This plate parts a delivery robot's chassis from its upper body, and both are fixed to it. Datum: the plate's centre, x right, y front.

- Below: a lamp ring, outline 395 x 538 R110, held by M3 studs at (±187.5, ±100) and (±40, ±259).
- Through: M6 body screws at x ±170, y ±50 and ±150.
- Above: the drone rail's feet, held by M5 studs at (±132, -182) and (±132, -73), with 6 N m of tilt; a foam cargo liner, 271 x 221 at its foot with R20 edges, centred on y 104, with 5 kg in it.
- A drain pan below needs an opening of 150 x 112 at y -168 and M3 screws at (±84, -198) and (±84, -138).
- A cable plug, 76 x 22, at y -70, has M3 screws at x ±44.
- Release knobs, M6, at (62, -94) and (152, 100).

It is damp there. 60 a year.

All neighbours meet this part in one plane, so it stays a flat plate: 5052 sheet, laser-cut, with no bends. It is painted against the damp.

At 3 mm the sheet gives M3 screws six turns of thread and the knobs' M6 three, so pan, plug and knobs need no nuts. The rail's feet stand 109 mm apart along the robot, so 6 N m of tilt puts about 55 N on each pair of studs. The body screws pass through 7 mm holes. The studs are pressed into this plate with their heads flush, eight M3 pointing down in 3 mm holes and four M5 pointing up in 5 mm holes.

The outline repeats the lamp ring's, 395 x 538 with R110 corners. Four windows of 100 x 84 lie under the cargo liner, which covers them and rests on bars 20 and 22 mm wide between them. Two more, 100 x 40, lie behind. These six take out about 320 g. The plug's opening is 0.4 mm larger all round than its body.

CAD program (CadQuery, mm):

```python
"""Deck."""

import cadquery as cq

SIDES = (-1, 1)


def grid(a, b, at=(0, 0)):
    """The four corners of an a by b pattern."""
    return [(at[0] + sa * a / 2, at[1] + sb * b / 2) for sa in SIDES for sb in SIDES]


SHELL_SCREWS = grid(340, 100) + grid(340, 300)
RELEASE_KNOBS = {"Box lock": (62, -94), "Hatch lock": (152, 100)}  # under the deck: a cable from each draws a bolt back by hand
TUB_W, TUB_L, TUB_R = 407, 550, 116
DECK_T = 3
BAND_NECK = 6
BAND_SIDE_SCREWS, BAND_END_SCREWS = [(s * (TUB_W / 2 - 16), 100) for s in SIDES], [(s * 40, TUB_L / 2 - 16) for s in SIDES]
BAND_SCREWS = BAND_SIDE_SCREWS + BAND_END_SCREWS
DECK_WINDOW, DECK_WINDOW_Y = (150, 112, 20), -168
PAN_SCREWS = grid(168, 60, (0, DECK_WINDOW_Y))
DECK_PLUG = (76, 22, 4)
DECK_PLUG_Y = -70
UNIT_EAR = 6  # from the plug's end to its screw
LINER_Y = 104
BRACE_SCREWS = [(132, -182), (132, -73)]


def pad(size, height, at=((0, 0),)):
    """Extrudes rounded rectangles (width, height, radius) from the XY plane."""
    width, length, radius = size
    outline = cq.Sketch().push(at).rect(width, length).reset().vertices().fillet(radius).reset()
    return cq.Workplane("XY").placeSketch(outline).extrude(height)


def grown(size, by):
    return size[0] + 2 * by, size[1] + 2 * by, size[2] + by


def ears(size):
    return [(s * (size[0] / 2 + UNIT_EAR), 0) for s in SIDES]


TUB_PLAN = (TUB_W, TUB_L, TUB_R)
FOOT_SCREWS = [(s * x, y) for s in SIDES for x, y in BRACE_SCREWS]
ALL_BAND_SCREWS = [(s * x, s * y) for s in (1, -1) for x, y in BAND_SCREWS]
DECK_PLUG_SCREWS = [(x, DECK_PLUG_Y) for x, _ in ears(DECK_PLUG)]


def make_deck():
    return (
        pad(grown(TUB_PLAN, -BAND_NECK), DECK_T)
        .cut(pad(DECK_WINDOW, DECK_T, [(0, DECK_WINDOW_Y)]))
        .cut(pad((100, 84, 16), DECK_T, grid(122, 104, (0, LINER_Y))))
        .cut(pad((100, 40, 16), DECK_T, [(s * 61, -22) for s in SIDES]))
        .cut(pad(grown(DECK_PLUG, 0.4), DECK_T, [(0, DECK_PLUG_Y)]))
        .pushPoints(FOOT_SCREWS).circle(5 / 2).cutBlind(DECK_T)
        .pushPoints(SHELL_SCREWS).circle(7 / 2).cutBlind(DECK_T)
        .pushPoints(ALL_BAND_SCREWS + DECK_PLUG_SCREWS + PAN_SCREWS).circle(3 / 2).cutBlind(DECK_T)
        .pushPoints(list(RELEASE_KNOBS.values())).circle(6 / 2).cutBlind(DECK_T)
    )


result = make_deck()
```
